A rover's gripper has two fingers that close in parallel. Each hangs on a driven crank and an idle link, both 30 mm long. Twenty a year; left and right should be the same piece.

Datum: crank pivot (0, 0); x toward the tip, y away from the other finger.

- Idle link's pivot: (20, -9). At both pivots an M3 screw clamps a bush with an 8 mm flange onto the finger.
- With the cranks straight ahead, the gripping edges meet at y -14.
- A tool holder is screwed to one finger with M3 at (31, -8.5) and (39.5, -8.5). The other finger's edge wedges in the holder's groove, 2 mm wide at the grip.
- Grip 5.5 N, 17 N at stall. Pushing the tool into soil bends the finger out of its plane with 0.22 N m at the idle link's pivot.
- Soil and damp.

A flat finger can be turned over to make the other hand, so one laser-cut outline in 5052 serves both sides. The groove asks for 2 mm sheet.

The gripping edge runs along y -14, straight for about 24 mm, so the jaws close on a line rather than at a point. From there the outline slants back to the crank's pivot.

The finger is deep round the idle link's pivot, because the tool's push bends it most there. The section is 14.3 mm, or 11.1 beside the hole: 220 / (11.1 x 2² / 6) = 30 MPa. Beyond it 10 to 11 mm of depth carries the two tool holes, with their centres 5.5 from the gripping edge.

All four holes are 3.2 for M3. The pivots need no bearing surface in the finger, since the bushes are clamped to it and the links turn on them. Corners are rounded by 3 mm, and tumbling takes off the cut edge.

CAD program (build123d, mm):

```python
"""Finger."""

from build123d import *

SHEET = 2
KIT_HOLE = 3.2
CRANK_AT = (22, 14)
LINK_AT = (42, 5)
JAW_L, FINGER_HOLES = 44, [(31, -8.5), (39.5, -8.5)]


def outline(points, plane=Plane.XY, radius=0):
    """A polygon on a plane, with its corners rounded."""
    with BuildSketch(plane) as shape:
        with BuildLine():
            Polyline(*points, close=True)
        make_face()
        if radius:
            fillet(shape.vertices(), radius)
    return shape.sketch


def discs(points, d, plane=Plane.XY):
    """Circles on a plane, for a pattern of holes or bosses."""
    with BuildSketch(plane) as pattern:
        with Locations(*points):
            Circle(d / 2)
    return pattern.sketch


def through(points, d, plane=Plane.XY, reach=400):
    """Cuts a pattern of holes square to the plane out of the piece that is being built."""
    extrude(discs(points, d, plane), reach, both=True, mode=Mode.SUBTRACT)


FINGER_OUTLINE = [(-4.5, -4.5), (4, -4.5), (16, -CRANK_AT[1]), (JAW_L, -CRANK_AT[1]), (JAW_L, -4.5), (28, -3), (10, 4.5), (-4.5, 4.5)]
FINGER_PIVOTS = [(0, 0), (LINK_AT[0] - CRANK_AT[0], LINK_AT[1] - CRANK_AT[1])]

with BuildPart() as finger:
    extrude(outline(FINGER_OUTLINE, radius=3), SHEET)
    through([*FINGER_PIVOTS, *FINGER_HOLES], KIT_HOLE)

result = finger.part
```
